Please design the clear window behind the keypad foil of an air shower's timer. Users read two digits through it and press four keys beside them. It also backs the foil, so that this gives way only at the keys.

Datum: window centre, seen from behind, x right, y up.

- In front lies a 0.2 mm clear foil, bonded to the window and to a steel face with a 220 x 110 mm opening. The foil covers the whole window and takes the weekly wipe with 70% alcohol.
- Four key caps of 12 mm diameter stand at x = ±20 and ±60, y = -42. They reach up to the foil and travel 0.3 mm at 2.6 N.
- A sounder sits behind (96, -18) and must be heard.
- The circuit board lies 14.8 mm behind the foil. Its 4.2 mm posts stand at x = ±45 and ±135, y = ±70.

Yearly need: 200.

Acrylic suits this window because it is clear and cheap to cut, and the foil in front keeps off the alcohol that could craze it. At 200 a year it is laser-cut from 3 mm sheet, without tooling.

The outline is 240 x 130 mm, which gives a 10 mm bonding lap round the 220 x 110 mm opening. The board's posts remain 2.9 mm clear of its long edges. Behind the 3 mm sheet, 11.8 mm is left for parts on the board.

Each key has a 26 mm hole. Round a 12 mm cap this frees a 7 mm ring of foil, which can flex over the 0.3 mm travel; a hole that just cleared the cap would leave the foil too stiff to press. The holes end level with the opening's lower edge, so the lap keeps its full width there. Neighbouring holes leave 14 mm of sheet between them. Seven 3 mm holes in front of the sounder let the tone reach the foil.

The part in CadQuery (millimetres):

```python
"""Display window."""

import math
import cadquery as cq


def circle(d, count, start=45):
    return [(d / 2 * math.cos(a), d / 2 * math.sin(a)) for a in (math.radians(start + 360 * k / count) for k in range(count))]


DISPLAY = (220, 110)
DISPLAY_T = 3
DISPLAY_LAP = 10
KEYS = [(x, -42) for x in (-60, -20, 20, 60)]
KEY_WELL = 26  # in the window round each key: the foil flexes over it
SOUNDER, SOUND_HOLE, SOUND_HOLES = (96, -18), 3, [(0, 0), *circle(12, 6)]

window = (
    cq.Workplane("XY")
    .box(DISPLAY[0] + 2 * DISPLAY_LAP, DISPLAY[1] + 2 * DISPLAY_LAP, DISPLAY_T, centered=(True, True, False))
    .edges("|Z")
    .fillet(3)
    .faces(">Z")
    .workplane(origin=(0, 0, 0))
    .pushPoints(KEYS)
    .hole(KEY_WELL)
    .faces(">Z")
    .workplane(origin=(*SOUNDER, 0))
    .pushPoints(SOUND_HOLES)
    .hole(SOUND_HOLE)
)

result = window
```
